The top of a therapist's control console needs designing. Measure from the middle of its rear edge.

It closes a sheet-steel rim, 850 mm wide and 212 mm deep, whose two front corners are rounded to 90 mm. It carries:
- a touch screen, centred 106 mm forward. Its 176 x 106 mm glass stands 1.2 mm above a larger body, which is pressed up from below. The glass should end flush, for wiping;
- a stop button with a 19 mm thread, 350 mm to the left and 125 mm forward;
- a snap-in switch with a body 30 mm wide and 22 mm deep, 350 mm to the left and 55 mm forward.

Ten studs for the console's removable floor hang from its underside. Hands rest on it all day, and it is wiped with disinfectant. 250 a year.

This is a flat cover with three openings, so it needs no forming tool: one laser-cut blank in DC01, welded to the rim and powder-coated. The sheet is 1.2 mm thick, which brings the screen's glass flush with the surface. The rim stiffens it, and the studs tie it to the floor.

The outline follows the rim, 850 x 212 mm with 90 mm front corners. The screen's opening is 177 x 107 mm, which leaves 0.5 mm round the glass. The switch snaps into 30.4 x 22.4 mm, kept close so that its barbs hold. The stop button passes a 19.4 mm hole and is held by its own nut. Both are cut with 0.4 mm of play, because powder of 0.06 to 0.1 mm a face takes 0.12 to 0.2 mm of it. That leaves at least 0.2 mm; a blank cut with only 0.2 mm could end with none.

Hands lie on the edges, so the upper ones are broken by 0.25 mm, round the outside and at the screen and switch. This is brushed by hand before coating. The studs are welded underneath, so no screw shows on top.

CAD program (CadQuery, mm):

```python
"""Console lid. x points to the left as one faces forward, y to the rear; z = 0 is the underside."""

import cadquery as cq

EDGE_BREAK = 0.25  # on the upper edges that a hand meets
WIDTH = 850
CONSOLE_D = 212
CONSOLE_R = 90
CONSOLE_T = 1.2
STOP_BUTTON = (350, -125)
SWITCH = (350, -55)
SCREEN = (176, 106)
SCREEN_Y = -106
SWITCH_BODY = (22, 30)


def make_console_lid():
    return (
        cq.Workplane("XY")
        .moveTo(0, -CONSOLE_D / 2)
        .rect(WIDTH, CONSOLE_D)
        .moveTo(0, SCREEN_Y)
        .rect(SCREEN[0] + 1, SCREEN[1] + 1)
        .moveTo(*SWITCH)
        .rect(SWITCH_BODY[1] + 0.4, SWITCH_BODY[0] + 0.4)  # powder takes up to 0.2 of the play
        .extrude(CONSOLE_T)
        .edges("|Z and <Y")
        .fillet(CONSOLE_R)
        .faces(">Z")
        .edges()
        .chamfer(EDGE_BREAK)  # brushed by hand
        .faces(">Z")
        .workplane(origin=(0, 0, 0))
        .pushPoints([STOP_BUTTON])
        .hole(19.4)  # 19 thread, with the same play
    )


result = make_console_lid()
```
